On a patrol robot's deck stands an upright frame that guides a lifting mast; this is its left wall. Heights count from the deck, x from the middle, y forward from the frame's back face. The wall's outer face lies at x = 94, against the chest panels, and its rear edge meets a 4 mm aluminium back plate. The deck has M6 nuts at x = 112, y = 31, 101 and 171. M6 screws come in from outside at y = 36 (heights 238, 358, 383), y = 172 (383), and, for a side box, y = 121 and 166 (255.5). A front plate's tabs take M3 screws at y = 179, heights 28 and 188. A lead screw at x = 0, y = 141 needs greasing from this side. If the lift hits its top stop, 350 N pull this wall upward. Outdoors; 200 a year.

A tall flat wall with one foot is a folded sheet. I take 4 mm aluminium 5052, laser-cut, and weld it to the back plate, so that the frame is one stiff piece before it is coated.

The wall is 191 mm deep and ends 396.5 mm above the deck. Its lower edge is folded outward to a foot with three 6.6 mm holes, where a hex key reaches the screws from outside. The 350 N act about 20 mm from the screw line: 7 N m over 191 × 4² / 6 mm³ is 14 MPa, which the sheet takes easily.

Six 8.7 mm holes hold clinched M6 nuts, because nobody can hold a loose nut inside the frame. A window of 95 by 80 mm gives access to the lead screw for grease. Two notches in the front edge leave room for the bends of the front plate's tabs.

The part in FreeCAD (millimetres):

```python
"""Spine left. Here the deck's top lies at z = 462 and the frame's back face at y = -24; forward is -y."""

import math

import FreeCAD as App
import Part
from FreeCAD import Vector

GASKET_GAP = 2
HULL_TOP = 456
DECK_T = 4
DECK_Z = HULL_TOP + GASKET_GAP + DECK_T
CHEST_HALF = 97
CHEST_T = 3
SPINE_HALF, SPINE_Y, SPINE_TOP, SPINE_T = CHEST_HALF - CHEST_T, (-215, -24), 858.5, 4
SPINE_FEET = [(112, y) for y in (-195, -125, -55)]
CHEST_SCREWS, WAIST_TABS = [(-60, 700), (-60, 820), (-60, 845), (-196, 845)], [(-203, 490), (-203, 650)]
BOX_Z = 717.5
BOX_ARM_SCREWS = [(-190, BOX_Z), (-145, BOX_Z)]


def block(xs, ys, zs, radius):
    """A box whose edges along x are rounded."""
    box = Part.makeBox(xs[1] - xs[0], ys[1] - ys[0], zs[1] - zs[0], Vector(xs[0], ys[0], zs[0]))
    edges = [e for e in box.Edges if abs(e.Vertexes[0].X - e.Vertexes[1].X) > 0.01]
    return box.makeFillet(radius, edges)


def bent_sheet(wall, foot, length, corner):
    """The upright sheet with a flange of the given flat length folded out at its foot, to an inner radius of SPINE_T."""
    front, back = SPINE_Y
    inner, outer = SPINE_T, 2 * SPINE_T
    axis_x, end_x = wall + outer, wall + outer + length
    c = math.cos(math.radians(45))

    def point(x, z):
        return Vector(x, front, z)

    def bend(start, radius, end):
        return Part.Arc(start, point(axis_x - radius * c, foot - radius * c), end).toShape()

    p = [
        point(wall, SPINE_TOP),
        point(wall, foot),
        point(axis_x, foot - outer),
        point(end_x, foot - outer),
        point(end_x, foot - inner),
        point(axis_x, foot - inner),
        point(wall + SPINE_T, foot),
        point(wall + SPINE_T, SPINE_TOP),
    ]
    profile = Part.Wire([
        Part.makeLine(p[0], p[1]),
        bend(p[1], outer, p[2]),
        Part.makeLine(p[2], p[3]),
        Part.makeLine(p[3], p[4]),
        Part.makeLine(p[4], p[5]),
        bend(p[5], inner, p[6]),
        Part.makeLine(p[6], p[7]),
        Part.makeLine(p[7], p[0]),
    ])
    sheet = Part.Face(profile).extrude(Vector(0, back - front, 0))
    corners = [
        e for e in sheet.Edges
        if abs(e.CenterOfMass.x - end_x) < 0.01 and abs(e.Vertexes[0].Z - e.Vertexes[-1].Z) > 0.01
    ]
    return sheet.makeFillet(corner, corners)


CLINCH = {4: (5.4, 7.9, 2), 5: (6.4, 8.7, 2), 6: (8.7, 11, 4)}  # hole, body, height

front, foot, wall = SPINE_Y[0], DECK_Z + 2 * SPINE_T, SPINE_HALF - SPINE_T
through = (wall - 1, wall + SPINE_T + 1)

side = bent_sheet(wall, foot, 25, 3)

cuts = []
for x, y in SPINE_FEET:
    cuts.append(Part.makeCylinder(6.6 / 2, foot - DECK_Z + 1, Vector(x, y, DECK_Z - 1)))
for d, places in ((CLINCH[6][0], CHEST_SCREWS + BOX_ARM_SCREWS), (3.4, WAIST_TABS)):
    for y, z in places:
        cuts.append(Part.makeCylinder(d / 2, SPINE_T + 2, Vector(through[0], y, z), Vector(1, 0, 0)))
for _, z in WAIST_TABS:
    cuts.append(block(through, (front - 3, front + 3), (z - 12, z + 12), 2))  # room for the tabs' bends
cuts.append(block(through, (-180, -85), (742, 822), 15))  # the lead screw is greased through here

result = side.cut(cuts)
Part.show(result)
```
